This is the upright side of a 100 kg robot's welded chassis, one each side, 120 a year. x runs rearward from the drive axle, z up from the ground.

It joins the floor (z 116 to 122 up to x 268, then 186 to 192), 6 mm cross-plates starting at x -106, 44 and 500, a ledge at z 314 to 320 and the top ring at z 481. The side skin's inner face lies 6 mm outboard of the floor's edge.

At z 165 a gearbox inside and a bearing housing outside clamp it: spigot 64, four M6 on a 65 square. The wheel brings 500 N and 80 N m.

The battery slides out sideways, its case through x 264 to 468, z 209 to 305, and its ears through x 241 to 491, z 242 to 272. Its plugs, whose mouths lie at x 274, are first drawn forward by hand. From the skin, a fan (x 336 to 416, z 376 to 456) and a switch pocket (x 57 to 237, z 410 to 476) reach inward. So do the wheel arch's screw heads, 8 across and 3.5 high, at (-80, 356), (10, 362) and (96, 356). A bumper needs M5 at (412, 200) and (472, 196), a cover M4 at (-88, 270) and (-66, 315).

The gap between floor edge and skin is 6 mm, so I fill it with flat 6 mm 5052-H32. It welds well to the floor and cross-plates and is laser cut without a bend. All holes go straight through, so one piece serves both sides. Threads are cut after welding, and powder coating is masked there.

The top is open from x 54 to 486 above z 336, which clears fan and switch pocket. Posts at both ends still reach the ring. The front post has a window from x -90 to 24 and z 345 to 457, which clears two of the arch's screw heads; the third lies in the open top. The battery's window runs from x 190 to 493 and z 207.5 to 310. Its first 84 mm let the fingers in ahead of the plugs. It leaves a 26 mm strip above and, behind the floor's step, 27.5 below.

The axle hole is 64.6, because the spigot centres the gearbox and not the wall. The 80 N m puts 80 / (4 × 0.046) = 435 N on each M6 screw, about 12 MPa on the hole's side. Ahead of the floor's step the lower edge lies 3 mm above the floor's underside, which leaves a corner for the weld.

The model, in build123d:

```python
"""Wall."""

from functools import cache
from build123d import *

SKIN = 2
BODY_TOP = 481
BODY_BOTTOM = 114
CHEEK_SCREWS = [(-88, 270), (-66, 315)]
REAR_BUMPER_SCREWS = [(412, 200), (472, 196)]
PLATE = 6
FLOOR_Z = BODY_BOTTOM + SKIN
REAR_FLOOR_Z = 186
STEP_X = 268
RING_Z = BODY_TOP
BULKHEAD_X = {"Front": -106, "Middle": 44, "Rear": 500}
TRAY_Z = 320
RUNNER = (20, 420, 15)
TYRE_D = 330
AXLE_Z = TYRE_D / 2
CLEAR = {2: 2.4, 2.5: 2.9, 3: 3.4, 4: 4.5, 5: 5.5, 6: 6.6, 8: 9}  # clearance holes
CUT = Mode.SUBTRACT


def corners(dx, dy, x=0, y=0):
    return [(x + i * dx / 2, y + k * dy / 2) for i in (-1, 1) for k in (-1, 1)]


def outline(points, plane=Plane.XY, r=0):
    if sum(a[0] * b[1] - b[0] * a[1] for a, b in zip(points, [*points[1:], points[0]])) < 0:
        points = points[::-1]
    with BuildSketch(plane) as sketch:
        Polygon(*points, align=None)
        if r:
            fillet(sketch.vertices(), r)
    return sketch.sketch


def rounded(w, h, r, at=(0, 0), plane=Plane.XY):
    with BuildSketch(plane) as sketch:
        with Locations(at):
            RectangleRounded(w, h, r)
    return sketch.sketch


def disc(d, z0, z1, places=((0, 0),), mode=Mode.ADD, on=Location()):
    with Locations(*(on * Pos(*p, (z0 + z1) / 2) for p in places)):
        Cylinder(d / 2, abs(z1 - z0), mode=mode)


def holes(d, z0, z1, places=((0, 0),), on=Location()):
    disc(d, z0, z1, places, CUT, on)


REAR_FLOOR_TOP = REAR_FLOOR_Z + PLATE
WALL_X = (BULKHEAD_X["Front"], BULKHEAD_X["Rear"] + PLATE)
RUNNER_Z = REAR_FLOOR_TOP + SKIN
BATTERY_Z = RUNNER_Z + RUNNER[2]
GEARBOX_SCREWS = corners(65, 65)
HOUSING_SPIGOT = 64


def window(xs, ys, plane, t=PLATE, r=15):
    extrude(rounded(xs[1] - xs[0], ys[1] - ys[0], r, (sum(xs) / 2, sum(ys) / 2), plane), t, both=True, mode=CUT)


@cache
def make_wall():
    """Stands on y = 0."""
    (x0, x1), low, bay = WALL_X, FLOOR_Z + 3, (BULKHEAD_X["Middle"] + 10, BULKHEAD_X["Rear"] - 14)
    edge = [(x0, low), (STEP_X + 4, low), (STEP_X + 4, REAR_FLOOR_Z - 6), (x1, REAR_FLOOR_Z - 6), (x1, RING_Z), (bay[1], RING_Z), (bay[1], TRAY_Z + 16), (bay[0], TRAY_Z + 16), (bay[0], RING_Z), (x0, RING_Z)]
    with BuildPart() as wall:
        extrude(outline(edge, Plane.XZ, r=3), PLATE)
        window((x0 + 16, bay[0] - 30), (345, RING_Z - 24), Plane.XZ)
        window((190, BULKHEAD_X["Rear"] - 7), (BATTERY_Z - 1.5, TRAY_Z - 10), Plane.XZ, r=12)  # the battery's way out
        axle = Plane.XZ.location * Pos(0, AXLE_Z)
        holes(HOUSING_SPIGOT + 0.6, 0, PLATE, on=axle)
        holes(CLEAR[6], 0, PLATE, GEARBOX_SCREWS, axle)
        holes(5, 0, PLATE, REAR_BUMPER_SCREWS, Plane.XZ.location)
        holes(4, 0, PLATE, CHEEK_SCREWS, Plane.XZ.location)
    return wall.part


result = make_wall()
```
